Someone presses a glass against this lever to get water or ice from a refrigerator door. It swings back 8 degrees about its top and returns.

Datum: the middle of its pivot axis. Two fixed ears, 4 mm thick, stand 22 mm to each side with 3.3 mm holes for 3 mm pins. Their front edges, 9.5 mm ahead of the axis, are the rest stop; they stand there from 6.5 mm above the axis upward, and slope back below that.

All 14 mm to the right:
- a switch plunger with 8 mm of travel, its tip 47 mm behind and 32 mm below;
- a spring, 14 mm outside with 0.9 mm wire, 72 mm below. It pushes forward with 2.4 N at rest and 4.3 N at full swing;
- on that spring's axis, a fixed post, 9 mm across at its tip, ending 5.2 mm behind the pivot. It stops the swing.

A funnel's lip is 11 mm above the axis. The alcove is 196 mm wide. Wet, wiped daily. 100,000 a year.

Glasses come in many widths and heights, so the face is a broad flat plate: 73 mm wide over its bevels, from 9.5 mm above the pivot to 101 mm below. A 40 degree bevel down the sides and along the foot leaves no sharp edge for a glass to catch.

It is moulded in ABS as a shallow shell with 2.5 mm walls. Everything else grows from its back, in the direction of the mould's pull. Only the 3 mm pin holes run across it; they are drilled afterwards, from each side.

Two pairs of ribs straddle the ears with 0.3 mm play on each side and hold the pins. The inside of the face rests on the ears' front edges, so no separate stop is needed.

A 56.5 mm long finger just touches the switch's plunger. At full swing it pushes the plunger 47 / cos 8° + 32 × tan 8° − 47 = 5 mm.

An 11 mm stub, 4 mm high, centres the spring. It also meets the fixed post at the end of the swing, so the switch never takes the push.

The model, in OpenSCAD:

```openscad
/*
Paddle.

x runs to the right from the paddle's middle, y to the rear and z up from the refrigerator's floor;
the pivot axis lies at y = -47, z = 1222.
*/

$fn = 96;

WALL = 2.5;
RECESS_Y = 18;
PADDLE_W = 73;
PADDLE_Y = -59;
PADDLE_D = 6;
PADDLE_Z = [1121, 1231.5];
PADDLE_BEVEL = 40;
PADDLE_PIN = [-47, 1222];
EAR_X = 22;
EAR_T = 4;
SPRING_X = 14;
FINGER_Z = 1190;
SPRING_Z = 1150;
SWITCH_OUT = 18;
BOTH = [-1, 1];

CLEVIS = (EAR_T + WALL) / 2 + 0.3;
back = PADDLE_Y + PADDLE_D;
eps = 0.01;

// A block that narrows upwards; its foot reaches down by "over" on the same slope.
module tapered_block(size, h, taper, over = 0) {
    polyhedron(
        points = [
            for (z = [-over, h])
                for (c = [[-1, -1], [1, -1], [1, 1], [-1, 1]])
                    [
                        c[0] * (size[0] / 2 - z * tan(taper)),
                        c[1] * (size[1] / 2 - z * tan(taper)),
                        z
                    ]
        ],
        faces = [
            [0, 1, 2, 3], [4, 5, 1, 0], [7, 6, 5, 4],
            [5, 6, 2, 1], [6, 7, 3, 2], [7, 4, 0, 3]
        ]
    );
}

// A round boss that narrows upwards, with its foot extended likewise.
module tapered_boss(r, h, taper, over = 0) {
    translate([0, 0, -over])
        cylinder(h = h + over, r1 = r + over * tan(taper), r2 = r - h * tan(taper));
}

// A flat face with a bevel down its sides and along its foot.
module paddle_body(inset, over = 0) {
    by = 2 * inset / cos(PADDLE_BEVEL);
    height = PADDLE_Z[1] + 20 - PADDLE_Z[0];
    translate([0, back, PADDLE_Z[0] + height / 2])
        rotate([90, 0, 0])
            tapered_block([PADDLE_W - by, height - by], PADDLE_D - inset, PADDLE_BEVEL, over);
}

// The inside of the face, at x and z; heights rise away from the user.
module inner(x, z) {
    translate([x, PADDLE_Y + WALL, z])
        rotate([-90, 0, 0])
            children();
}

// the top is cut off at a slight slope
module above() {
    rotate([90, 0, 90])
        linear_extrude(height = 2 * PADDLE_W, center = true)
            polygon([
                [back - 10, PADDLE_Z[1] - 10 * 0.02],
                [back + 10, PADDLE_Z[1] + 10 * 0.02],
                [back + 10, PADDLE_Z[1] + 30],
                [back - 10, PADDLE_Z[1] + 30]
            ]);
}

// ribs beside the ears, the finger for the switch and the spring's seat
module ribs() {
    for (x = [EAR_X - CLEVIS, EAR_X + CLEVIS], s = BOTH)
        inner(s * x, PADDLE_PIN[1] - 5)
            tapered_block([WALL, 22], 14.5, 0.5, eps);
}

module finger() {
    inner(SPRING_X, FINGER_Z - 2)
        tapered_block([3, 18], RECESS_Y - SWITCH_OUT - PADDLE_Y - WALL, 0.5, eps);
}

module seat() {
    inner(SPRING_X, SPRING_Z)
        tapered_boss(11 / 2, 4, 1, eps);
}

module seat_bore() {
    translate([SPRING_X, PADDLE_Y + WALL + 4, SPRING_Z])
        rotate([90, 0, 0])
            tapered_boss(7 / 2, 4, 1, eps);
}

// the pin's holes through the ribs
module pin() {
    translate([0, PADDLE_PIN[0], PADDLE_PIN[1]])
        rotate([0, 90, 0])
            cylinder(h = 2 * (EAR_X + CLEVIS + 2), r = 3 / 2, center = true);
}

difference() {
    union() {
        difference() {
            paddle_body(0);
            paddle_body(WALL, eps);
            above();
        }
        ribs();
        finger();
        seat();
    }
    seat_bore();
    pin();
}
```
